- This part holds a small camera in the front of a toy quadcopter and gives it a face.
- Datum in mm: the lens axis, with depth 0 at the front of the camera's 6 × 6 holder and forward positive.
- Camera: barrel ⌀5.9, 2.0 long, standing forward from depth 0; its glass bulges to depth 2.1; mass 0.4 g.
- Body's front wall: from depth −0.1 to −1.15. It has a notch 15.2 wide, whose floor lies 1.25 below the axis and whose open top is 2.65 above it. In the middle a cut-out for the camera, 6.4 wide, goes down to 3.0 below the axis.
- The body's lid closes that notch from above. Its hood is 15.2 wide inside, with its underside 5.05 above the axis. Beside the notch the lid's wall stands on the front wall and reaches back to depth −1.25.
- The flight board is lowered in behind the panel. Its front edge lies at depth −2.1, from 1.25 to 2.05 above the axis.
- A folded arm lies across the front from depth 2.3 on.
- The panel is lowered into the notch with the camera already in it.
- Loads: handling only.
- Quantity: 200,000 a year.

The panel drops in from above and the lid then traps it, so it needs no screws. Two hooks pass through the notch and spread behind the front wall, 1.1 mm beyond each side of the panel. They leave 0.15 mm of play on the 1.05 mm wall. The panel's top stays 0.15 mm under the hood. The hooks are 0.7 mm thick, which leaves 0.2 mm to the flight board's edge. They end 0.15 mm below the top of the front wall, because the lid's wall overhangs them by 0.05 mm. Hooks 0.9 mm thick and level with the wall's top would touch both, and the board or the lid could jam on them.

It is an ABS moulding, hollow behind a 1.05 mm face. A boss behind the face backs the camera holder at depth 0, and a 6.05 mm bore centres the 5.9 mm barrel. The camera is glued in there.

The face stands at 1.8 mm and a raised bezel takes it to 2.05 mm. That shelters the rim of the barrel and still clears the folded arm by about 0.25 mm. The middle of the glass stands 0.05 mm proud of the bezel, so a bench can scratch it while the loose panel lies face down. Once the panel is fitted, the body's corners on both sides, which reach forward to depth 7.9, keep a flat table off the glass. A bezel 0.35 mm high instead of 0.25 mm would stand 0.05 mm over the glass and clear the arm by 0.15 mm. A 0.4 mm chamfer opens the bore round the lens. The lower edge curves to a chin that covers the camera's cut-out in the wall.

CAD program (CadQuery, mm):

```python
"""Nose panel."""

import math
import cadquery as cq

WALL = 1.05
DRAFT = 0.6
PLAY = 0.1
BODY = 28.6
INSIDE = 26.5
SEAM_Z = 19.9
NOSE_W = 15
NOSE_Y = -16.2
NOSE_TOP = 22.3
NOSE_SIDE_Z = 16
NOSE_CHIN = 12.3
NOSE_FLANGE = 1.1
BARREL_D = 5.9
BEZEL_D, BEZEL_H, BEZEL_CHAMFER = 8.2, 0.25, 0.4
LENS_Z = 17.25
NOSE_PLAY = 0.15
CAMERA_Y = -BODY / 2 - PLAY
NOSE_FACE, HOOK_Z = CAMERA_Y - NOSE_Y, INSIDE / 2 + CAMERA_Y - 0.05


def lean(height, angle=DRAFT):
    return abs(height) * math.tan(math.radians(angle))


def peg(d, wide, narrow, angle=DRAFT):
    """A round post or core pin that has the diameter d at the level wide."""
    height = narrow - wide
    return cq.Solid.makeCone(
        d / 2, d / 2 - lean(height, angle), abs(height), cq.Vector(0, 0, wide), cq.Vector(0, 0, height)
    )


def shield_plan(inset=0.0):
    """The nose seen from the front, about the lens."""
    half, top, side = NOSE_W / 2 - inset, NOSE_TOP - NOSE_PLAY - inset - LENS_Z, NOSE_SIDE_Z - LENS_Z
    return (
        cq.Sketch()
        .segment((-half, side - 2), (-half, top))
        .segment((-half, top), (half, top))
        .segment((half, top), (half, side - 2))
        .arc((half, side - 2), (0, NOSE_CHIN + inset - LENS_Z), (-half, side - 2))
        .assemble()
        .vertices("<Y")
        .fillet(2.3 - inset)
        .reset()
    )


def make_nose_panel():
    """Built with the lens axis along z, its face on top; z = 0 is the front of the camera's holder, 0.1 in front of the body's front wall."""
    side, seam = NOSE_SIDE_Z + NOSE_PLAY - LENS_Z, SEAM_Z - NOSE_PLAY - LENS_Z
    nose = cq.Workplane("XY").placeSketch(shield_plan()).extrude(NOSE_FACE, taper=DRAFT)
    nose = nose.faces(">Z").edges("not >Y").fillet(0.8)
    nose = nose.union(cq.Workplane(obj=peg(BEZEL_D, NOSE_FACE, NOSE_FACE + BEZEL_H, angle=45)))

    cavity = cq.Workplane("XY").placeSketch(shield_plan(WALL)).extrude(NOSE_FACE - WALL, taper=DRAFT)
    nose = (
        nose.cut(cavity)
        .union(cq.Workplane(obj=peg(BEZEL_D, NOSE_FACE - WALL, 0)))
        .cut(cq.Workplane(obj=peg(BARREL_D + 0.15, 0, NOSE_FACE + BEZEL_H)))
    )
    nose = nose.faces(">Z").edges(cq.selectors.RadiusNthSelector(0)).chamfer(BEZEL_CHAMFER)

    # hooks behind the front wall, clear of the flight board and the lid
    hook = (
        cq.Workplane("XZ", origin=(0, seam, 0))
        .polyline(
            [
                (NOSE_W / 2 - WALL, 0),
                (NOSE_W / 2, 0),
                (NOSE_W / 2, HOOK_Z),
                (NOSE_W / 2 + NOSE_FLANGE, HOOK_Z),
                (NOSE_W / 2 + NOSE_FLANGE, HOOK_Z - 0.7),
                (NOSE_W / 2 - WALL, HOOK_Z - 0.7),
            ]
        )
        .close()
        .extrude(seam - side)
    )
    return nose.union(hook).union(hook.mirror("YZ"))


result = make_nose_panel()
```
